The sprung bumper of a 17 kg robotic mower slides on two guides. Each guide also stops the bumper in its forward position. Datum: the rear end of the sleeve in the mower's nose, on the guide's axis.

- Sleeve: 20.5 mm long. Its bore is 9.6 × 8.25 mm (width × height) in front and 12.2 × 8.65 mm at the rear, so that the bumper can yaw.
- Bumper: its seat lies 72.5 mm in front of the datum when forward. Forward of the seat's face come a 3 mm plate and an M5 insert 8 mm long.
- A coil spring of 8.6 mm inside diameter surrounds the guide between seat and nose.
- Stroke: 21 mm rearward. A sensor finger runs 8.5 mm above the axis behind the sleeve.
- Load: 200 N forward on one guide, when someone drags the mower by its bumper.
- Wet grass and dirt, no grease. Assembled from the rear. 20,000 a year.

Rust would make the guide stick and the bumper go blind, so it is stainless steel 304. At 20,000 a year it is cold-headed from wire, with the hexagon trimmed and the thread rolled.

The shank is 8 mm thick. That leaves 0.25 mm of height in the sleeve's narrow end and 0.6 mm inside the spring. It is 72.5 mm long, exactly the distance from seat to sleeve, so its shoulder fixes the forward position and nothing needs adjusting.

Beyond the shoulder, 11 mm of M5 thread pass the 3 mm plate and fill the 8 mm insert. A pull of 200 N on its 14 mm² gives 14 MPa, which is little for this steel.

The head is a hexagon 12 mm across flats and 6 mm high. The sleeve's mouth is 12.2 mm wide but only 8.65 mm high, so the head bears above and below it. Its corners reach 6.9 mm from the axis and pass under the sensor finger.

The model, in CadQuery:

```python
"""Bumper rod. Screwed into the bumper with a nylon locking patch; its head is the forward stop."""

import math
import cadquery as cq

WALL = 3
BUMPER_BACK = [(117, -201), (172, -197), (212, -181), (234, -158), (275, -166)]
ROD_D = 8
ROD_Y = (BUMPER_BACK[0][1] + WALL, -125.5)


def rod(d, z0, z1):
    return cq.Workplane("XY", origin=(0, 0, z0)).circle(d / 2).extrude(z1 - z0)


ROD = dict(flats=12, high=6, thread=5, length=WALL + 8)

shank = ROD_Y[0] - ROD_Y[1]
guide = (
    cq.Workplane("XY")
    .polygon(6, ROD["flats"] / math.cos(math.radians(30)))
    .extrude(ROD["high"])
    .union(rod(ROD_D, 0, shank))
    .union(rod(ROD["thread"], shank, shank - ROD["length"]))
)

result = guide
```
